A 3.8 kg stepper motor has to hang under a pump's drive block and turn its camshaft by a toothed belt at 109.9 mm centres, with up to 4.3 N m at the motor. Taking the camshaft's axis as datum, the motor's axis lies 68.4 forward and 86 down, with a 73 mm pilot and four M6 bolts on a 69.6 square, and it must slide to tension the belt. The block offers M6 threads 83.5 forward and 52.5 back, each 21 up and down; its 40 mm ball bearing lies 0.1 mm below the face and must be kept in. The cam pulley runs 9 mm off that face, and the case's floor, 132.5 down, offers M4 screws from below, 4 mm out from the block's face, at 117.5 and 16.5 forward and 52.5 back. Yearly need: 600.

One plate can do three jobs here: carry the motor, shut the bearing in and stand on the floor. I mill it from 8 mm 6061, which leaves 1 mm to the pulley and enough edge for three M4 threads, 10 mm deep, in the underside. It measures 188 x 164.5 mm. Round the camshaft is a 35 mm opening, so a lip of 2.5 mm covers the bearing's outer ring. The motor's pilot and its four bolts sit in level slots that allow 6 mm of travel. Since the belt runs at a slant, 3 mm either way changes its centres by about 1.9 mm, enough to slip the belt on and tighten it. Four countersunk M6 screws hold the plate to the block. Block and motor bear on the same face, so one flat cut keeps the shafts parallel.

The part in build123d (millimetres):

```python
"""Motor plate. Lies flat, with the face toward block and motor at z = 0; x runs to the pump's rear and y up, and the camshaft's axis is at (207.5, 144)."""

import math
from build123d import *

BOTTOM = 10
T = 1.5
FLOOR = BOTTOM + T
HEAD_X, HEAD_Z = 69, 144
MOUNT_Y = -4
MOUNT_T = 17
RIM_L = 4
GUIDE_L = 12
GUIDE_RIM = 2
PISTON_SPRING = dict(wire=1.8, outer=16.8, active_coils=8, free_length=48, fitted_length=32)  # 54 to 88 N
HOLDER_L = 16
HOLDER_RIM = 3
CUP_SKIRT = 7
CUP_L = 10
NOSE_L = 24
GUIDE_Y = GUIDE_L - RIM_L
SPRING_Y = GUIDE_Y + GUIDE_RIM
HOLDER_Y = SPRING_Y + PISTON_SPRING["fitted_length"] - HOLDER_L
CUP_Y = HOLDER_Y + HOLDER_L + HOLDER_RIM - CUP_SKIRT
CONTACT_Y = CUP_Y + CUP_L + NOSE_L
BLOCK = 60
BLOCK_L = 255
BLOCK_Y = MOUNT_Y + MOUNT_T
ROLLER_AT = 93
ROLLER_D = 35
CAM_BASE = 25
ROLLER_Y = CONTACT_Y + ROLLER_AT
CAM_Y = ROLLER_Y + ROLLER_D / 2 + CAM_BASE
TAIL_BEARING = (15, 35, 11)
PLATE_T, PLATE_Y, PLATE_TOP, PLATE_X = 8, (82, BLOCK_Y + BLOCK_L + 2), 176, HEAD_X + BLOCK / 2
PLATE_BOLTS = [(y, HEAD_Z + z) for y in (124, 260) for z in (-21, 21)]
PLATE_FEET = [(PLATE_X + PLATE_T / 2, y) for y in (90, 191, 260)]
MOTOR_PITCH = 69.6
MOTOR_Z = 58
MOTOR_PILOT, MOTOR_TRAVEL = 73, 6  # it slides in slots to tension the belt
BELT_SPAN = 109.9
MOTOR_Y = CAM_Y - math.sqrt(BELT_SPAN**2 - (HEAD_Z - MOTOR_Z) ** 2)
MOTOR_BOLTS = [(MOTOR_Y + i * MOTOR_PITCH / 2, MOTOR_Z + k * MOTOR_PITCH / 2) for i in (-1, 1) for k in (-1, 1)]
PITCH = {3: 0.5, 4: 0.7, 5: 0.8, 6: 1}
CUT = Mode.SUBTRACT
X, Y, Z = Vector(1, 0, 0), Vector(0, 1, 0), Vector(0, 0, 1)


def facing(way, *points):
    """Places whose z points that way; y stays up where it can."""
    return [Plane(point, X if way.Z else Z.cross(way), way).location for point in points]


def tapped(d, depth, pitch=None):
    """A blind thread with its core hole."""
    pitch = pitch or PITCH[d]
    Hole(d / 2, depth)
    Hole((d - pitch) / 2, depth + 2 * pitch)


def fields(*boxes, radius=0, less=0, mode=Mode.ADD):
    """Rectangles by middle and size."""
    for u, v, w, h in boxes:
        with Locations((u, v)):
            RectangleRounded(w - less, h - less, radius, mode=mode) if radius else Rectangle(w - less, h - less, mode=mode)


with BuildPart() as motor_plate:
    with BuildSketch():
        fields((sum(PLATE_Y) / 2, (FLOOR + PLATE_TOP) / 2, PLATE_Y[1] - PLATE_Y[0], PLATE_TOP - FLOOR), radius=2)
        with Locations((CAM_Y, HEAD_Z)):
            Circle(TAIL_BEARING[1] / 2, mode=CUT)
        with Locations((MOTOR_Y, MOTOR_Z)):
            SlotCenterToCenter(MOTOR_TRAVEL, MOTOR_PILOT + 0.4, mode=CUT)
        with Locations(*MOTOR_BOLTS):
            SlotCenterToCenter(MOTOR_TRAVEL, 6.6, mode=CUT)
    extrude(amount=PLATE_T)
    with Locations(*[(y, z, PLATE_T) for y, z in PLATE_BOLTS]):
        CounterSinkHole(6.6 / 2, 13.5 / 2, counter_sink_angle=90)
    with Locations(*facing(-Y, *[(y, FLOOR, PLATE_T / 2) for _, y in PLATE_FEET])):
        tapped(4, 10)

result = motor_plate.part
```
